Two people lift a 32 kg machine unit onto its mounting, and one of them holds it by this grip on its flat side.

It must:
- bolt to two M6 threads, 14 mm deep and 124 mm apart on a vertical line, in an aluminium wall
- take a pull of 350 N straight away from the wall
- give a gloved hand an opening of at least 90 x 30 mm
- have no sharp edges, and no screw heads standing out
- end above a connector box that begins 79 mm below the middle of the two threads

It is used indoors and matches a black machine. 120 a year.

A bow milled from flat 6061 bar needs no tooling and takes black anodising. It is 144 mm long, so it ends 7 mm above the connector box, and stands 40 mm out. The opening is 104 mm long and 34 deep.

The grip is 20 mm wide and 6 thick. Taken as a bar held freely at its two screws, it sees 350 x 124/4 = 10.9 N m in the middle, or about 93 MPa with the edges chamfered. That is well below the yield of 6061-T6, and the stiff feet lower it further.

The screws go in from the outside. Deep counterbores bring their heads to 13 mm from the wall, so a 25 mm screw has 12 mm in the thread and nothing meets the hand. The outer corners slope and are rounded, and the edges of the bow's outline are broken by 0.8 mm.

The two counterbores open on the slopes. Left plain, their mouths would have a keen edge of about 37 degrees on the side toward each end of the handle, and miss the need for no sharp edges. So both mouths are broken by 0.5 mm all round before the handle is anodised, which leaves no corner there under about 108 degrees.

The model, in FreeCAD:

```python
"""Handle."""

import math
import FreeCAD as App
import Part
from FreeCAD import Vector

X = Vector(1, 0, 0)
EDGE = 0.8
SEAT_EDGE = 0.5  # off the counterbores' mouths, which are keen where they open on the slopes
HANDLE_W = 20
HANDLE_OUT = 40
HANDLE_BAR = 6
HANDLE_HALF = 72
HANDLE_GAP = 52
HANDLE_FOOT = 16
HANDLE_SCREW_Z = 62

HANDLE_OUTLINE = [(0, -HANDLE_HALF, 0), (HANDLE_FOOT, -HANDLE_HALF, 4), (HANDLE_OUT, -HANDLE_GAP - 2, 6), (HANDLE_OUT, HANDLE_GAP + 2, 6), (HANDLE_FOOT, HANDLE_HALF, 4), (0, HANDLE_HALF, 0),
                  (0, HANDLE_GAP, 0), (HANDLE_OUT - HANDLE_BAR, HANDLE_GAP, 4.5), (HANDLE_OUT - HANDLE_BAR, -HANDLE_GAP, 4.5), (0, -HANDLE_GAP, 0)]  # x, z, radius
HANDLE_HOLES = [Vector(HANDLE_OUT, 0, k * HANDLE_SCREW_Z) for k in (-1, 1)]


def outline(points, y):
    """A polygon from rows of (x, z, corner radius)."""
    corners = []
    for i, (u, v, r) in enumerate(points):
        p = Vector(u, y, v)
        if not r:
            corners.append((p,))
            continue
        before, after = points[i - 1], points[(i + 1) % len(points)]
        a = (Vector(before[0], y, before[1]) - p).normalize()
        b = (Vector(after[0], y, after[1]) - p).normalize()
        half = a.getAngle(b) / 2
        inward = (a + b).normalize()
        setback = r / math.tan(half)
        corners.append((p + a * setback, p + inward * (r / math.sin(half) - r), p + b * setback))

    edges = []
    for i, corner in enumerate(corners):
        if len(corner) == 3:
            edges.append(Part.Arc(*corner).toShape())
        edges.append(Part.LineSegment(corner[-1], corners[(i + 1) % len(corners)][0]).toShape())
    return Part.Face(Part.Wire(edges))


handle = outline(HANDLE_OUTLINE, -HANDLE_W / 2).extrude(Vector(0, HANDLE_W, 0))
rims = [e for e in handle.Edges if abs(abs(e.CenterOfMass.y) - HANDLE_W / 2) < 1e-4 and e.CenterOfMass.x > 1]
handle = handle.makeChamfer(EDGE, rims)

for p in HANDLE_HOLES:
    handle = handle.cut(Part.makeCylinder(11 / 2, HANDLE_OUT - 13, p, -X))  # counterbore
    handle = handle.cut(Part.makeCylinder(6.6 / 2, HANDLE_OUT, p, -X))

mouths = [e for e in handle.Edges if isinstance(e.Curve, Part.Ellipse)]  # only the mouths on the slopes are ellipses
handle = handle.makeChamfer(SEAT_EDGE, mouths)

result = handle
Part.show(result)
```
